The brush deck of a scrubbing robot is a 3.04 mm stainless plate, 360 mm long and 104 mm wide at its middle, that hangs from a lift at its centre; two guide rods stand on it 168 mm either side and run in bushings 57 mm long with 0.04 mm of play. About 2 kg of motor and brush hangs 88 mm out on each side, and two stiffeners must keep the plate flat enough for the rods to run freely. Each lies along the plate in a strip from 30 to 52 mm off the centre line, with 27 mm of height under the floor plate above, over M5 clearance holes 42 mm off that line and 25 and 158 mm either side of the middle; it works in spray, and 6,000 are needed a year.

Alone, the plate would bend enough under the motors to lean each rod by about 0.1 mm over its bushing's length, more than the 0.04 mm of play. The deck would then bind.

A 19.05 mm square bar of 6061-T6 fits the 22 mm strip and leaves 8 mm of height free. Its second moment is 19.05⁴ ÷ 12 = 11,000 mm⁴. Two of them are about 30 times as stiff as the plate's 104 mm middle section, even with aluminium's lower modulus.

The bar is 340 mm long, so it reaches the axes of both rods. It is sawn, drilled in a jig and anodised against the spray. Four M5 threads, 25 and 158 mm either side of its middle, pull the plate flat near the lift and at the rods. They go right through, so either end and either face will do.

The model, in CadQuery:

```python
"""Deck bar. Two of them keep the deck flat, so that its rods stay square in their bushings.
It is drawn on end: z runs along the bar from one end, so the plate's middle is at z = 170, and the threads run along y."""

import cadquery as cq

POST = 19.05
DECK_BAR_L = 340
DECK_BAR_BOLTS = (-158, -25, 25, 158)

result = (
    cq.Workplane("XY")
    .box(POST, POST, DECK_BAR_L, centered=(True, True, False))
    .faces("<Y")
    .workplane(origin=(0, 0, DECK_BAR_L / 2))
    .pushPoints([(0, x) for x in DECK_BAR_BOLTS])
    .hole(5)
)
```
